- The upright on which a stretch wrapper's film carriage slides.
- Datum: the top of a 25 mm steel base plate, on which the column stands. The mast's top is 3155 above it.
- The carriage runs on bought split slide bushes for 150 mm square tube, with 1.5 of play. It travels 2000, and its middle reaches 2490 above the datum.
- The carriage weighs about 130 kg, centred some 500 in front of the column's axis.
- The sides carry steel chain hoist plates, 8 thick, and travel stops. A plug closes the top.
- The film must stay level, so the column may lean no more than about 2 mm at the carriage.
- 40 a year.

The slide bushes call for a 150 square tube, so the wall and the length are mine to settle. The overhanging carriage bends the column with 1.3 kN x 0.5 m = 650 N m over its whole height below the carriage.

With a 6 mm wall the second moment is 11.6 million mm⁴. Stress is only 4 MPa. At the top of the travel the column leans by 650,000 x 2490² / (2 x 210,000 x 11.6 million) = 0.8 mm, inside the 2 mm allowed. The wall also gives sound welds to the 8 mm hoist plates.

I saw mild steel tube to 3155 in one piece, since a joint would leave a step in the path of the bushes. It has no holes: everything on it is welded, clear of the sliding length. The tube's own faces serve as the track under paint.

The part in FreeCAD (millimetres):

```python
"""Mast column."""

import FreeCAD as App
import Part
from FreeCAD import Vector

PEDESTAL_PLATE = 25
MAST_BASE = PEDESTAL_PLATE
MAST_TOP = 3180
COLUMN = (150, 150, 6)


def rounded_bar(wide, high, radius, length):
    """A solid bar along z, centred on the axis, with rounded corners."""
    bar = Part.makeBox(wide, high, length, Vector(-wide / 2, -high / 2, 0))
    corners = [e for e in bar.Edges if abs(e.CenterOfMass.z - length / 2) < 1e-6]
    return bar.makeFillet(radius, corners)


def sawn(section, length):
    """A length of stock along z: (wide, high, wall)."""
    wide, high, wall = section
    outside = rounded_bar(wide, high, 1.5 * wall, length)
    inside = rounded_bar(wide - 2 * wall, high - 2 * wall, wall / 2, length)
    return outside.cut(inside)


def make_mast_column():
    return sawn(COLUMN, MAST_TOP - MAST_BASE)


result = make_mast_column()
Part.show(result)
```
